We need 60,000 lids a year for an outdoor steel switch box, each turning on two fixed 3.5 mm points 82.5 mm out from the house wall, opening 100° and then sliding 3 mm inward so that its tail lodges in 1.7 mm notches in the side walls, 26.5 mm from the hinge. From that hinge line and the box's centreline, the side walls are 162 mm across and 88.4 mm out from the house wall, the bottom panel's outer face is 192.2 mm below, the hood's cheeks are 166.8 mm apart, its front lip laps the lid's top edge and ends 10 mm above the hinge with its inner face 91.3 mm out from the house wall, and the handle swings 86 mm from the centreline. A sprung latch 20 mm wide, centred 19.5 mm to the handle's side, stands 187.4 to 188.6 mm below the hinge with a barb reaching to 185.7 mm, and supply wires run under the middle of the tail, up to 60.5 mm out.

The lid sheds rain by overlap and holds itself up without a stay. It is made from 1.2 mm galvanised steel in a progressive die, then painted.

- **Skirt:** 14 mm deep on three sides, it laps the side walls by 12.4 mm with 0.5 mm of side gap. It passes the handle with 3.3 mm to spare.
- **Hinge:** slots 3.9 mm wide allow the 3 mm slide on the 3.5 mm points.
- **Tail:** only two corner ears run 23 mm past the hinge, to stop and lodge in the side walls. At that length the middle would reach 55.6 mm out when lodged and hit the wires. It is therefore cut short and clears them by about 2 mm.
- **Hem:** the short edge is folded into an open hem 84 mm wide, which keeps a cut edge away from the wires.
- **Latch:** the slot is 23 mm wide, and its edge sits 1.2 mm under the barb.

The model, in build123d:

```python
"""Cover, closed. x runs from the box's centreline toward the handle, y up from 193 mm below the hinge line, z out from the house wall."""

from build123d import *

T, BEND = 1.2, 1.2  # sheet and inside radius
CORNER, SEAM = T + BEND, 0.2
RELIEF = 2 * (CORNER + SEAM)
FACE = 90
RIM = FACE - T
WALL_Y = 0.8
SKIRT, SKIRT_X, SKIRT_Y, COVER_END = 14, 82.7, -1.7, 216
HEM_Y, HEM_W, HEM_L, HEM_R, EAR_X = 207, 84, 5, 1, 72  # over the wires the cover's tail is short and hemmed
HINGE_Y = 193
HINGE_Z = 82.5
DOG_D = 3.5
COVER_SLIDE = 3
HASP_X = 19.5
HASP_W = 20
HASP_SET = 2.4
HASP_Y = WALL_Y + T + HASP_SET
BARB_H = 1.7
BARB_CATCH = 1.2

low = FACE - SKIRT
with BuildPart() as cover:
    for inset, mode in ((0, Mode.ADD), (T, Mode.SUBTRACT)):
        with BuildPart(mode=mode) as form, Locations((0, SKIRT_Y + inset, low)):
            Box(2 * (SKIRT_X - inset), COVER_END - SKIRT_Y, SKIRT - inset, align=(Align.CENTER, Align.MIN, Align.MIN))
            fillet(form.edges().group_by(Axis.Z)[-1].sort_by(Axis.Y)[:3], CORNER - inset)
    with Locations((-SKIRT_X, SKIRT_Y, FACE), (SKIRT_X, SKIRT_Y, FACE)):  # bend reliefs
        Box(RELIEF, RELIEF, RELIEF, mode=Mode.SUBTRACT)
    with Locations((0, SKIRT_Y, low)), GridLocations(2 * (SKIRT_X - T) - SEAM, 0, 2, 1):  # corner seams
        Box(SEAM, RELIEF, 2 * SKIRT, mode=Mode.SUBTRACT)
    with BuildSketch():
        Polygon((-HEM_W / 2 - 3, HEM_Y), (HEM_W / 2 + 3, HEM_Y), (EAR_X, COVER_END), (-EAR_X, COVER_END), align=None)
    extrude(amount=FACE, mode=Mode.SUBTRACT)
    with BuildSketch(Plane.YZ), Locations((HEM_Y, RIM - HEM_R)):  # open hem
        Circle(HEM_R + T)
        Circle(HEM_R, mode=Mode.SUBTRACT)
        Rectangle(SKIRT, SKIRT, align=(Align.MAX, Align.CENTER), mode=Mode.SUBTRACT)
        with Locations((0, -HEM_R)):
            Rectangle(HEM_L, T, align=Align.MAX)
    extrude(amount=HEM_W / 2, both=True)
    with BuildSketch(Plane.YZ):  # hinge slots and raked ears
        with Locations((HINGE_Y - COVER_SLIDE / 2, HINGE_Z)):
            SlotCenterToCenter(COVER_SLIDE, DOG_D + 0.4)
        Polygon((HINGE_Y + 8, low), (COVER_END, low), (COVER_END, FACE - 4), align=None)
    extrude(amount=SKIRT_X, both=True, mode=Mode.SUBTRACT)
    with Locations((HASP_X, HASP_Y + T + BARB_H - BARB_CATCH, FACE - CORNER - 0.2)):
        Box(HASP_W + 3, 10, 5, align=(Align.CENTER, Align.MAX, Align.MIN), mode=Mode.SUBTRACT)

result = cover.part
```
